Design the swing arm that joins a rover's pivot shaft to its wheel drive. Datum: pivot axis, x toward the wheel's axle at x = 100.

- At the pivot: an 11.97 mm pilot centres it; a 4 mm dowel at (11, 0) reaches 4 mm into the arm, end chamfer included, brings up to 11.4 N m and may lie 0.3 mm off radially; four M3 screws on 22 mm, at 45°, pass through to a gear behind.
- At the axle: a 36 mm motor passes through. Four M3 screws on 46 mm, at 45°, hold standoffs. Two M3 screws on 47 mm, at ±90°, hold a cover and end in the arm.
- Room: 7 mm between fixed parts near the pivot. At the upper stop a fixed 5 mm pin stands at x = 43.9, 28.4 mm beside the centre line, and a fixed dome of 28 mm diameter at x = 25.8, 42.9 mm beside it on the same side.
- Load, in any arm position: 65 N at the wheel, 66 mm outboard of the arm's mid-plane, and 45 N sideways at the ground, 67 mm below the axle.
- Abrasive dust. 20 a year.

With 7 mm of room, the arm is a flat 5 mm plate. Laser-cut 6061 suits it; the pilot, dowel slot and screw holes follow on the mill in one set-up, so that the axle's holes sit true to the pivot.

The root has a 30 mm radius and tapers to a head of 28 mm radius round the 37 mm motor hole. At the upper stop the tapering edge passes the fixed pin with about 1.5 mm to spare, and the dome with 1.9 mm.

Six slanted slots save some 7 g. When the arm hangs down, the wheel's loads bend it across its thickness. At the outermost slots, 36 mm from the axle, that is 65 x 66 + 45 x 103 = 8.9 N m on 22 mm of metal, or 6 x 8925 / (22 x 25) = 97 MPa, about a third of yield.

The dowel presses its slot with 11.4 N m / 11 mm = 1040 N. Behind its chamfer it bears on some 3.5 mm of the plate's 5 mm, so that is 1040 / (4 x 3.5) = 74 MPa, about a quarter of the yield of 6061-T6. Countersinks keep the gear's screws flush.

The model, in FreeCAD:

```python
"""Arm."""

import math
import FreeCAD as App
import Part
from FreeCAD import Vector

CLEAR_M3 = 3.4
SINK_M3 = 6.8  # countersink for ISO 10642
DOWEL_PLAY = 0.02
THICK_PLATE_T = 5
PLATE_CORNER_R = 10
MOTOR_HOLE_D = 37
COVER_PCD = 47
ARM_L, ARM_ROOT_R, ARM_NECK, ARM_HEAD_R = 100, 30, 17, 28
ARM_SLOTS, ARM_SLOT_SIZE, ARM_SLOT_Y, ARM_SLOT_ANGLE = (38, 51, 64), (15, 6), 9.5, 55
GEAR_DOWEL = (4, 12)
DOWEL_FLOAT = 0.3
PILOT_D = 12
GEAR_PCD = 22
STANDOFF_PCD = 46


def polar(radius, angle):
    return radius * math.cos(math.radians(angle)), radius * math.sin(math.radians(angle))


def ring_of(diameter, count, start=0):
    return [polar(diameter / 2, start + 360 * k / count) for k in range(count)]


HANDS = (-1, 1)
GEAR_SCREWS, GEAR_DOWEL_AT = ring_of(GEAR_PCD, 4, 45), (GEAR_PCD / 2, 0)
STANDOFFS = ring_of(STANDOFF_PCD, 4, 45)
COVER_EARS = ring_of(COVER_PCD, 2, 90)


def extruded(curves):
    wire = Part.Wire([curve.toShape() for curve in curves])
    return Part.Face(wire).extrude(Vector(0, 0, THICK_PLATE_T))


def slot(length, width):
    """Slot along x, centred on the origin, with its overall length."""
    r = width / 2
    c = length / 2 - r
    return extruded([
        Part.LineSegment(Vector(-c, -r, 0), Vector(c, -r, 0)),
        Part.Arc(Vector(c, -r, 0), Vector(c + r, 0, 0), Vector(c, r, 0)),
        Part.LineSegment(Vector(c, r, 0), Vector(-c, r, 0)),
        Part.Arc(Vector(-c, r, 0), Vector(-c - r, 0, 0), Vector(-c, -r, 0)),
    ])


def dowel_slot():
    """Close across, where it takes the torque, and long toward the pilot, which alone centres the piece."""
    width = GEAR_DOWEL[0] + DOWEL_PLAY
    return slot(2 * DOWEL_FLOAT + width, width).translated(Vector(*GEAR_DOWEL_AT, 0))


def hole(radius, x=0, y=0):
    return Part.makeCylinder(radius, THICK_PLATE_T, Vector(x, y, 0))


def flip(point):
    return Vector(point.x, -point.y, 0)


lean = math.degrees(math.asin((ARM_ROOT_R - ARM_NECK) / ARM_L))
root = Vector(*polar(ARM_ROOT_R, 90 - lean), 0)
neck = Vector(ARM_L, ARM_NECK, 0)
head = Vector(ARM_L, 0, 0)

# corner arc between the straight flank and the head
along = (neck - root).normalize()
out = Vector(-along.y, along.x, 0)
rise = (neck - head).dot(out) + PLATE_CORNER_R
reach = ARM_HEAD_R + PLATE_CORNER_R
centre = head + out * rise - along * math.sqrt(reach**2 - rise**2)
on_flank = centre - out * PLATE_CORNER_R
on_head = head + (centre - head) * (ARM_HEAD_R / reach)
middle = centre + ((on_flank + on_head) * 0.5 - centre).normalize() * PLATE_CORNER_R

arm = extruded([
    Part.Arc(flip(root), Vector(-ARM_ROOT_R, 0, 0), root),
    Part.LineSegment(root, on_flank),
    Part.Arc(on_flank, middle, on_head),
    Part.Arc(on_head, Vector(ARM_L + ARM_HEAD_R, 0, 0), flip(on_head)),
    Part.Arc(flip(on_head), flip(middle), flip(on_flank)),
    Part.LineSegment(flip(on_flank), flip(root)),
])

cuts = []
for x in ARM_SLOTS:
    for way in HANDS:
        place = App.Placement(Vector(x, way * ARM_SLOT_Y, 0), App.Rotation(Vector(0, 0, 1), way * ARM_SLOT_ANGLE))
        cuts.append(slot(*ARM_SLOT_SIZE).transformed(place.toMatrix()))

cuts += [hole(PILOT_D / 2), dowel_slot()]

sink_depth = (SINK_M3 - CLEAR_M3) / 2
for x, y in GEAR_SCREWS:
    cuts.append(hole(CLEAR_M3 / 2, x, y))
    cuts.append(Part.makeCone(CLEAR_M3 / 2, SINK_M3 / 2, sink_depth, Vector(x, y, THICK_PLATE_T - sink_depth)))

cuts.append(hole(MOTOR_HOLE_D / 2, ARM_L))
cuts += [hole(CLEAR_M3 / 2, ARM_L + x, y) for x, y in STANDOFFS]
cuts += [hole(1.5, ARM_L + x, y) for x, y in COVER_EARS]

for tool in cuts:
    arm = arm.cut(tool)

result = arm
Part.show(result)
```
